- Closes the gap between a USB socket and the window it looks through, against splashes and dust, and connects the socket's metal shell to the housing.
- Socket: 12 mm wide, 12.9 high, upper corners R0.6; it passes through this part.
- Window: 13.2 x 14.1 mm, corners R1, on the same centre, in an aluminium wall that is bare inside.
- Round that centre the wall is flat over 18.3 mm in height and 16.5 mm in width; beyond that width it rounds off at about R4.
- Depth between the wall and the circuit board's edge: 1.1 mm.
- The housing is hooked over the socket by hand, so the part must stay on the wall while the socket slides in.
- Air at -10 to 50 °C; traces of ethanol.
- 5,000 a year.

With 1.1 mm of depth there is no room for a moulded lip, so a flat frame of 1 mm foam does the work. The foam is conductive, for the earth path, and closed-cell, so it doesn't soak up splashes. It is self-adhesive on the wall's side, with an adhesive that conducts too, and cut on a steel-rule die.

The opening is 11.2 x 12.1 mm, 0.4 mm smaller than the socket on each side. The socket stretches it, and the edge hugs it all round: on metal at the top and sides, which makes the earth contact, and on plastic underneath. The webs are 3 mm wide: 1 mm spans from the window's edge inward and 2 mm sticks to the wall. That makes the outside 17.2 x 18.1 mm, which just fits the flat height and laps 0.35 mm onto the rounding at each side, where soft foam follows. The opening's corners are R1, as sharp ones would start a tear under the stretch.

CAD program (OpenSCAD, mm):

```openscad
// Port gasket.

$fn = 96;

GASKET_WEB = 3;
SOFT_R = 1;
SOCKET = [18.3, 12, 12.9];
FOAM_T = 1;  // the port gasket sticks behind the wall and is stretched over the socket, as a lip against splashes
FOAM_GRIP = 0.4;
PORT_HUG = [SOCKET[1] - 2 * FOAM_GRIP, SOCKET[2] - 2 * FOAM_GRIP];
opening = PORT_HUG;
thickness = FOAM_T;

module rounded_rectangle(size, r) {
    offset(r = r)
        square([size[0] - 2 * r, size[1] - 2 * r], center = true);
}

module gasket() {
    linear_extrude(height = thickness)
        difference() {
            rounded_rectangle(opening + 2 * GASKET_WEB * [1, 1], SOFT_R + GASKET_WEB);
            rounded_rectangle(opening, SOFT_R);
        }
}

gasket();
```
